Something has to insulate the copper from the steel in each slot of a 200 V motor core. The core is 55 long.

The slot lies between two teeth set at 30° to each other. Measured from the motor's axis along either tooth, the slot runs from 40.5, the underside of the tooth's shoe, to 51.5. Its sides are 5.5 from the tooth's centre line. The floor is square to each tooth, and its two halves meet in the middle with a 3 mm radius; the other corners have 0.6. The shoes end 9.3 from the tooth's centre line and leave a mouth 3 wide, which must stay open for a winding needle. After winding, a polyester wedge 0.35 thick is pushed in under the shoes and closes the mouth; its edges lie 6.1 from the teeth's centre lines.

At each end of the core the teeth wear plastic caps 3.6 high, with top edges rounded by 1.2. The wire, 1.1 thick, is pulled tight against the sides. Varnish follows. 240,000 a year.

The insulation must cover every steel face of the slot yet take little room from the copper. Polyester film 0.25 thick does that. It is cut on a steel-rule die and folded hot over a former, so that it keeps the slot's shape and doesn't spring into the needle's way.

There are five folds: two at the floor's corners, a shallow one in its middle, and two for the lips under the shoes. The outer radii match the slot's 0.6 and 3, so the film lies flat against the steel.

The lips are 3.7 wide and end 9.2 from the tooth's centre line. That covers the shoe almost to its tip and leaves the mouth open. The last 0.1 and the tip itself stay bare until the wedge is in: it lies on both lips, laps each by 3.1 and shuts the copper off from them.

The length is 59.4, so 2.2 stands out at each end and lengthens the creepage path. It stops just below the caps' rounded edges, which begin at 2.4; above that the film would have no backing when the wire pulls on it.

The model, in build123d:

```python
"""Slot liner."""

from math import cos, dist, radians, sin, tan
from build123d import *

SHEET = 0.5
SHEETS = 110
CORE_L = SHEET * SHEETS
SLOTS = 12
TOOTH_W, SHOE_Y, YOKE_Y, SLOT_MOUTH, SLOT_R = 11, 40.5, 51.5, 3, 0.6
LINER_T = 0.25
LINER_LIP = 3.7
LINER_OVER = 2.2
LINER_L = CORE_L + 2 * LINER_OVER


def polar(radius, angle):
    return radius * cos(radians(angle)), radius * sin(radians(angle))


def turned_by(points, angle):
    c, s = polar(1, angle)
    return [(p[0] * c - p[1] * s, p[0] * s + p[1] * c, *p[2:]) for p in points]


def mirrored(points):
    """The other half of an outline that is symmetric about Y."""
    return [(-p[0], *p[1:]) for p in reversed(points) if abs(p[0]) > 1e-9]


def lean(height, angle):
    return height * tan(radians(angle))


def outline(points, plane=Plane.XY):
    """A closed outline; a third number rounds that corner."""
    with BuildSketch(plane) as sketch:
        Polygon(*[p[:2] for p in points], align=None)
        for radius in sorted({p[2] for p in points if len(p) > 2}):
            corners = [p[:2] for p in points if p[2:] == (radius,)]
            fillet([v for v in sketch.vertices() if any(dist((v.X, v.Y), c) < 1e-5 for c in corners)], radius)
    return sketch.sketch


HALF_SLOT = 180 / SLOTS


def slot_side():
    """From a tooth's shoe to the middle of the slot's floor, with the slot about Y."""
    side = [(lean(SHOE_Y, HALF_SLOT) - SLOT_MOUTH / 2 / cos(radians(HALF_SLOT)), SHOE_Y), (TOOTH_W / 2, SHOE_Y, SLOT_R), (TOOTH_W / 2, YOKE_Y, SLOT_R)]
    return [*turned_by(side, HALF_SLOT), (0, YOKE_Y / cos(radians(HALF_SLOT)), 3)]


x, y = TOOTH_W / 2, SHOE_Y
outside = [*turned_by([(x + LINER_LIP, y)], HALF_SLOT), *slot_side()[1:]]
inside = turned_by([(x + LINER_LIP, y + LINER_T), (x + LINER_T, y + LINER_T, SLOT_R - LINER_T), (x + LINER_T, YOKE_Y - LINER_T, SLOT_R - LINER_T)], HALF_SLOT)
inside.append((0, (YOKE_Y - LINER_T) / cos(radians(HALF_SLOT)), 3 - LINER_T))
with BuildPart() as liner:
    extrude(outline([*outside, *mirrored(outside), *(inside + mirrored(inside))[::-1]]), LINER_L)

result = liner.part
```
